A tracked robot's drive motor turns its track shaft through one pair of spur gears, and this is the motor's gear. It meshes with a 44-tooth gear of module 2 and 20 degrees at 80 mm centres, whose 10 mm face starts level with the shoulder on the motor shaft. The shaft is 15 mm in diameter, with a 5 × 5 × 12 mm parallel key seated 3 mm deep, and a circlip sits 12 mm from the shoulder. The motor gives 16.5 N m at 110 rpm, with peaks of 37 N m in both directions. The pair runs in grease inside a guard with a 78 mm bore round this gear, which narrows to 28 mm from 11 mm past the shoulder. We need 120 a year.

Centres of 80 mm at module 2 need 80 teeth in all, so this gear has 36, with a 72 mm pitch circle and 76 mm over the tips. That leaves 1 mm to the guard.

At 37 N m the tooth force is 37 / 0.036 = 1,030 N. Over a 10 mm face with a form factor of 0.38, the root sees 1,030 / (10 × 2 × 0.38) = 135 MPa. I choose 16MnCr5, turned, hobbed, case-hardened and ground, because the flanks must last through constant reversing. Root radii of 0.6 mm soften the notch, and the teeth are thinned by 0.12 mm for backlash.

The teeth fill the 10 mm next to the shoulder, and end 1 mm short of the guard's narrow part. A 26 mm hub, with 1 mm round it there, carries on for 2 mm to the circlip, so the key bears over its full 12 mm. The body stays solid.

The model, in CadQuery:

```python
"""Track pinion. z = 0 is the hub's end at the circlip; the motor shaft's shoulder is at z = 12."""

import math
import cadquery as cq

MODULE = 2
PINION_TEETH = 36
GEAR_W = 12
BACKLASH = 0.12
ROOT_R = 0.6
GEAR_HUB, TEETH_W = 26, 10
SHAFT_D = 15
KEY = (5, 5, GEAR_W)  # DIN 6885 B


def polar(r, angle):
    return r * math.cos(math.radians(angle)), r * math.sin(math.radians(angle))


def toothed_disc(module, teeth, backlash, root_radius, width):
    """Involute teeth of 20 degrees, the first on +x."""
    pitch, angle = module * teeth / 2, math.radians(20)
    base, root, tip = pitch * math.cos(angle), pitch - 1.25 * module, pitch + module
    middle = (root + tip) / 2

    def involute(a):
        return math.tan(a) - a

    def half(r):
        return math.degrees(
            (math.pi * module / 2 - backlash) / (2 * pitch)
            + involute(angle)
            - involute(math.acos(min(base / r, 1)))
        )

    outline = cq.Workplane("XY").moveTo(*polar(root, -half(root)))
    for a in (360 * k / teeth for k in range(teeth)):
        outline = (
            outline.threePointArc(polar(middle, a - half(middle)), polar(tip, a - half(tip)))
            .lineTo(*polar(tip, a + half(tip)))
            .threePointArc(polar(middle, a + half(middle)), polar(root, a + half(root)))
            .lineTo(*polar(root, a + 360 / teeth - half(root)))
        )
    return (
        outline.close()
        .extrude(width)
        .edges("|Z")
        .filter(lambda e: math.hypot(e.Center().x, e.Center().y) < root + 0.01)
        .fillet(root_radius)
    )


def spur_gear(teeth):
    disc = toothed_disc(MODULE, teeth, BACKLASH, ROOT_R, TEETH_W)
    bore = cq.Workplane("XY").circle(SHAFT_D / 2).extrude(GEAR_W)
    keyway = cq.Workplane("XY").box(SHAFT_D / 2 + 2.3, KEY[0], GEAR_W, centered=(False, True, False))
    return (
        cq.Workplane("XY")
        .circle(GEAR_HUB / 2)
        .extrude(GEAR_W)
        .union(disc.translate((0, 0, GEAR_W - TEETH_W)))
        .cut(bore)
        .cut(keyway)
    )


result = spur_gear(PINION_TEETH)
```
